Each drilling machine has two of these between the feed hub and the operator's knobs, so 400 are needed a year. The hub offers a flat seat 16 mm across, 31 mm from the point where the lever's axis meets the feed axis, with an M12 thread that a stud may enter by 13.5 mm before it nears the shaft; the lever leans 30 degrees out of the hub's plane of rotation. The knob has an M12 thread 19 mm deep and a skirt of 14.2 mm bore, is held 20 mm beyond its seat, and must bring the hand to 162 mm from the feed axis, where it may press with 150 N; hands are wet with cutting fluid.

Length comes from the hand's radius. Along the leaning lever, 162 / cos 30° = 187 mm; less 31 mm to the seat and 20 mm in the knob, 136 mm remain between the shoulders.

The rod is 14 mm in diameter, which fills the knob's skirt and leaves a 1 mm shoulder round each M12 stud. The hub's stud is 13 mm long, to stay off the shaft, and the knob's is 16 mm.

The weak spot is the thread's relief at the hub, 9.6 mm in diameter. There the hand bends the lever with 150 N x 156 mm = 23.4 N m, and a section modulus of 87 mm³ gives 269 MPa. Mild steel with its 235 MPa would bend. I therefore take 42CrMo4 bar, quenched and tempered, and keep the slim stud.

Both ends are simple lathe work, and the rod between them stays as bright bar. Zinc plating keeps it from rusting under wet hands.

The model, in OpenSCAD:

```openscad
// Feed lever.

$fn = 96;

RELIEF = [3.5, 1.2];  // width and depth of the thread's relief, for M12 with its pitch of 1.75
LEVER_D = 14;
LEVER_L = 136;
LEVER_STUDS = [13, 16];

thread_d = 12;

// A threaded end as [radius, z], from its shoulder through the relief and over the chamfer to the axis.
function stud_end(d, shoulder, tip) =
    let (width = RELIEF[0], depth = RELIEF[1], way = tip > shoulder ? 1 : -1, r = d / 2)
    [
        [r - depth, shoulder],
        [r - depth, shoulder + way * width],
        [r, shoulder + way * width],
        [r, tip - way * depth],
        [r - depth, tip],
        [0, tip]
    ];

function reversed(points) = [for (i = [len(points) - 1 : -1 : 0]) points[i]];

module rod(d, length, studs) {
    rotate_extrude()
        polygon(concat(
            reversed(stud_end(thread_d, 0, -studs[0])),
            [[d / 2, 0], [d / 2, length]],
            stud_end(thread_d, length, length + studs[1])
        ));
}

rod(LEVER_D, LEVER_L, LEVER_STUDS);
```
